Job: the front half of a small tilting camera head, which holds the camera module square and shields it. Datum: the middle of the tilt axis; "ahead" is along the line of sight, mm.

- Module: barrel 7.4 across, from 6.4 to 2.8 ahead, then a sensor block 8 x 8. It is glued to you.
- Rear half: meets you 2.2 ahead. Its outline there is 14.6 wide and 10.5 high with corners of 2. Two pins of 1.0 stand at ±5.55 across and reach 2.2 forward from the joint.
- Cap over the head: its underside is 5.3 above the axis and must stop the head when level.
- The nose leaves an opening 16.2 wide, in which the head tips 50° down.

A thumb moves it, and its face is open to knocks. 200,000 a year.

The module's barrel is its only round, accurate feature, so the head locates on that: a 7.5 mm bore straight through the face. The face's rim ends 0.1 mm ahead of the barrel, so that a flat surface can't touch the glass.

That needs the module at its right depth, and the bore alone can't set it. The sensor block stands 2.3 mm clear of the cup's floor, so until the glue set the barrel could slide forward past the rim; and the bore guides only 1.0 mm of it with 0.1 mm of play, which by itself would let the module tip by over 4°. So the block's corners seat on four ribs, which set both depth and squareness: 1 mm wide, centred 3.5 mm to either side, running in from the top and bottom walls to 3.2 mm above and below the axis, and rising 2.3 mm from the floor to end 2.8 mm ahead.

I mould the part in ABS as a cup with 1 mm walls, opening to the rear, so that everything draws in one direction. The front is 1.4 mm thick, with a 0.4 mm recess inside a raised rim. The rim takes the scuffs.

Two bosses, merged with the side walls, hold 1.1 mm sockets for the rear half's pins. The sockets are 2.6 mm deep, so the pins don't bottom and the joint closes for gluing.

Outside it follows the rear half's outline, 14.6 x 10.5 mm, with softened front edges. Its flat top comes up under the cap with 0.05 mm to spare and so stops the head at level.

The model, in build123d:

```python
"""Camera front."""

import math
from build123d import *

WALL = 1.0
DRAFT = 0.6
HEAD_W = 14.6
HEAD_H = 10.5
HEAD_R = 2
HEAD_FACE = -6.5
HEAD_SEAM = -2.2
HEAD_PEG = 5.55
HEAD_PIN = 1
BARREL_D = 7.4
BARREL_L = 3.6
BLOCK_SEAT = HEAD_FACE + 0.1 + BARREL_L  # the rim ends 0.1 ahead of the barrel


def peg(x, y, root, tip, d, draft=DRAFT):
    """A boss or a core pin: d across at its root."""
    h, base = abs(tip - root), Plane((x, y, root), x_dir=(0, 1, 0), z_dir=(0, 0, 1 if tip > root else -1))
    return Solid.make_cone(d / 2, d / 2 - h * math.tan(math.radians(draft)), h, base) if draft else Solid.make_cylinder(d / 2, h, base)


def along_y(x, root, tip, d, draft=0):
    """A boss or a hole that lies along the line of sight."""
    return Rot(-90, 0, 0) * peg(x, 0, root, tip, d, draft)


with BuildPart() as front:
    with BuildSketch(Plane.XZ.offset(-HEAD_SEAM)):
        RectangleRounded(HEAD_W, HEAD_H, HEAD_R)
    extrude(amount=HEAD_SEAM - HEAD_FACE, taper=DRAFT)
    fillet(front.edges().group_by(Axis.Y)[0], 0.4)
    with BuildSketch(Plane.XZ.offset(-HEAD_FACE)):
        RectangleRounded(HEAD_W - 1.9, HEAD_H - 1.9, HEAD_R - 0.9)
    extrude(amount=-0.4, mode=Mode.SUBTRACT)
    with BuildSketch(Plane.XZ.offset(-HEAD_SEAM)):
        RectangleRounded(HEAD_W - 2 * WALL, HEAD_H - 2 * WALL, HEAD_R - WALL)
    extrude(amount=HEAD_SEAM - HEAD_FACE - 1.4, taper=DRAFT, mode=Mode.SUBTRACT)
    add([along_y(x, HEAD_FACE + 1, HEAD_SEAM, 3, DRAFT) for x in (HEAD_PEG, -HEAD_PEG)])
    # four ribs, rooted in floor and walls, on which the corners of the sensor block seat
    with BuildSketch(Plane.XZ.offset(-HEAD_FACE - 1)):
        with GridLocations(7, 7.9, 2, 2):
            Rectangle(1, 1.5)
    extrude(amount=HEAD_FACE + 1 - BLOCK_SEAT, taper=DRAFT)
    add([along_y(0, HEAD_FACE, HEAD_SEAM, BARREL_D + 0.1), *[along_y(x, HEAD_SEAM - 2.6, HEAD_SEAM, HEAD_PIN + 0.1) for x in (HEAD_PEG, -HEAD_PEG)]], mode=Mode.SUBTRACT)

result = front.part
```
